A hand lever on a plug-in module must stop dead when fully open, and this pin is what it hits. The pin stands in a 2 mm steel plate and points down. Take the plate's underside as datum.

The lever is 2 mm thick and passes between 0.8 and 2.8 mm below the datum. A flat edge of it strikes the pin from the side, 10.5 mm from the lever's pivot. Someone pulling with 50 N at the far end, 163 mm out, puts 775 N on the pin. We place and drill the plate's hole to suit your pin.

Free room is 5.1 mm below the datum and 1.4 mm above the plate's top, under a circuit board. The pin must never work loose. Indoor air, up to 40 °C. 2,000 a year.

With only 1.4 mm above the plate there is no room for a nut or a usual screw head, so the pin is riveted. It is turned from C10C, a low-carbon steel soft enough to upset, and zinc plated.

The body is 6 mm in diameter and reaches 3.3 mm below the plate, 0.5 mm past the lever's lower face, so the whole edge lands on it. A 4.5 mm tail passes through the plate and is set to a head 6.2 mm wide and 0.6 mm high. The step between body and tail seats on the plate and fixes the height.

The 775 N acts 1.8 mm below the plate: 1,395 Nmm on the 4.5 mm tail (8.9 mm³) is 156 MPa. The shoulder's seat on the plate relieves the tail further.

CAD program (CadQuery, mm):

```python
"""Stop pin, as riveted. The plate's underside is at z = 1, and the pin points down."""

import cadquery as cq

T = 1
LEVER_Z = -1.8
PIVOT_D = 6
PIVOT_TAIL = 4.5
DOUBLER_T = 2

result = (
    cq.Workplane("XY", origin=(0, 0, LEVER_Z - 0.5))
    .circle(PIVOT_D / 2)
    .extrude(T - LEVER_Z + 0.5)
    .faces(">Z")
    .workplane()
    .circle(PIVOT_TAIL / 2)
    .extrude(DOUBLER_T)
    .faces(">Z")
    .workplane()
    .circle(6.2 / 2)
    .extrude(0.6)
)
```
